Grippers are bolted to a robot arm through this piece, which must offer the ISO 9409-1-50-4-M6 face: four M6 threads and a 6 mm pin hole on a 50 mm circle, a 31.5 mm recess and a 63 mm spigot. It closes an aluminium tool body whose flat seat, taken as datum, lies at the bottom of a 78 mm bore, 3.6 mm below the body's 85 mm wide rim, with four M4 threads on a 61 mm circle, a 3 mm dowel standing 3 mm proud midway between two of them, and O-rings in the seat; cables over a circuit board beneath rise about 1 mm above the seat within 12 mm of the axis. It carries 5 kg with its centre 80 mm out and a peak torque of 36 N m, must keep splashes from the board even with no tool fitted, and 600 are made a year.

Tool position depends on this face running true, so it is a turned disc of 6061. A spigot of 77.97 mm centres it in the body, and the dowel sets its angle.

It seats metal on metal on the spigot's end. The outer rim stays 0.2 mm clear, so that it can't carry the clamping force instead.

The whole piece is 12 mm thick. The M6 threads are 7.5 mm deep and blind, with about 1 mm of metal left under the drill point, so neither water nor a long screw reaches the board.

Four M4 screws lie in 8 mm pockets on the ISO spigot's edge, sunk 9 mm below the tool face with 3 mm of metal under their heads. At about 4.5 kN each, friction holds 4 × 4,500 × 0.15 × 0.0305 = 82 N m, over twice the peak. A recess of 25 mm in the back clears the cables.

CAD program (build123d, mm):

```python
"""Tool flange. z counts from the centre of the robot's wrist: the body's seat lies at z = 143, and +z points to the tool."""

import math
from types import SimpleNamespace as Sizes
from build123d import *

FLANGE_REACH = 155
SLIP = 0.03
LEAD_IN = 0.5
PITCH = {2: 0.4, 2.5: 0.45, 3: 0.5, 4: 0.7, 6: 1, 8: 0.75, 12: 1, 20: 1.5}
CLEARANCE = {2: 2.4, 2.5: 2.9, 3: 3.4, 4: 4.5, 6: 6.6}
DRILL_POINT = 140
PIN = 3
TOOL_RADIUS = 42.5
TOOL_TOP = 146.6
ISO_CIRCLE, ISO_SPIGOT, ISO_RECESS, ISO_DEPTH, ISO_PIN, ISO_THREAD, ISO_TURN = 50, 63, 31.5, 6, 6, 7.5, 67.5  # ISO 9409-1-50-4-M6
FLANGE_CIRCLE, FLANGE_HEADS, FLANGE_EDGE = 61, 146, 1
FLANGE_SEAM = 0.2  # between the flange's rim and the body
FLANGE_SPIGOT, SPIGOT_FLOOR, PIN_PROUD, LEAD_ROOM, LEAD_ROOM_DEPTH = 78, 143, 3, 25, 2.5


def polar(radius, angle):
    return radius * math.cos(math.radians(angle)), radius * math.sin(math.radians(angle))


def circle_of(diameter, count, start=0):
    return [polar(diameter / 2, start + 360 * k / count) for k in range(count)]


def chamfered(profile):
    """A profile of (r, z) corners; a third number breaks that corner."""
    points = []
    for before, p, after in zip(profile[-1:] + profile, profile, profile[1:] + profile):
        here = Vector(*p[:2])
        points += [here + (Vector(*q[:2]) - here).normalized() * p[2] for q in (before, after)] if len(p) > 2 else [here]
    return [(p.X, p.Y) for p in points]


def half_section(profile):
    return Face(Wire.make_polygon([(r, 0, z) for r, z in chamfered(profile)]))


def holes(kind, d, points, z, depth, through=False, way=-1):
    """A group of "drill", "ream", "tap" or "sink" (flat-bottomed) holes that start at z and run along way."""
    core = round(d - PITCH[d], 1 if d > 3 else 2) if kind == "tap" else round(d - 0.2, 1) if kind == "ream" else d
    drilled = depth if through or kind in ("drill", "sink") else depth + (2 * PITCH[d] + 0.5 if kind == "tap" else 1)
    return Sizes(kind=kind, d=d, core=core, points=points, z=z, depth=depth, drilled=drilled, through=through, way=way)


def bores(groups, at=Location()):
    """What the hole groups take away."""
    cut = []
    for g in groups:
        bore = g.core
        tip = 0 if g.through or g.kind == "sink" else bore / 2 / math.tan(math.radians(DRILL_POINT / 2))
        steps = [(0, 0), (g.d / 2, 0), (g.d / 2, g.depth), *([(bore / 2, g.depth), (bore / 2, g.drilled)] if g.drilled > g.depth else []), (0, g.drilled + tip)]
        one = Solid.revolve(half_section([(r, g.z + g.way * s) for r, s in steps]), 360, Axis.Z)
        cut += [at * Pos(x, y) * one for x, y in g.points]
    return cut


def flange_screws():
    return circle_of(FLANGE_CIRCLE, 4, 45)


def flange_dowel():
    return [(0, FLANGE_CIRCLE / 2)]


def flange_profile():
    """The screws clamp the spigot's face on the body, metal on metal, over an O-ring at its edge and one round each screw; the rim stands clear."""
    spigot, rim, floor, room = (FLANGE_SPIGOT - SLIP) / 2, TOOL_TOP + FLANGE_SEAM, FLANGE_REACH - ISO_DEPTH, SPIGOT_FLOOR + LEAD_ROOM_DEPTH
    return [(0, floor), (ISO_RECESS / 2, floor), (ISO_RECESS / 2, FLANGE_REACH, LEAD_IN), (ISO_SPIGOT / 2, FLANGE_REACH, LEAD_IN), (ISO_SPIGOT / 2, floor), (TOOL_RADIUS, floor, FLANGE_EDGE),
            (TOOL_RADIUS, rim, 0.3), (spigot, rim), (spigot, SPIGOT_FLOOR, LEAD_IN), (LEAD_ROOM / 2, SPIGOT_FLOOR), (LEAD_ROOM / 2, room), (0, room)]


def flange_holes():
    """From the tool's side and from the spigot's. The tool's threads are blind, so that neither its screws nor water reach the board."""
    screws = flange_screws()
    return ([holes("sink", 8, screws, FLANGE_REACH, FLANGE_REACH - FLANGE_HEADS), holes("drill", CLEARANCE[4], screws, FLANGE_HEADS, FLANGE_HEADS - SPIGOT_FLOOR, True),
             holes("tap", 6, circle_of(ISO_CIRCLE, 4, ISO_TURN + 45), FLANGE_REACH, ISO_THREAD), holes("ream", ISO_PIN, [polar(ISO_CIRCLE / 2, ISO_TURN)], FLANGE_REACH, 6.5)],
            [holes("ream", PIN + SLIP, flange_dowel(), SPIGOT_FLOOR, PIN_PROUD + 0.5, way=1)])


front, back = flange_holes()
with BuildPart() as flange:
    revolve(half_section(flange_profile()), Axis.Z)
    add(bores(front + back), mode=Mode.SUBTRACT)

result = flange.part
```
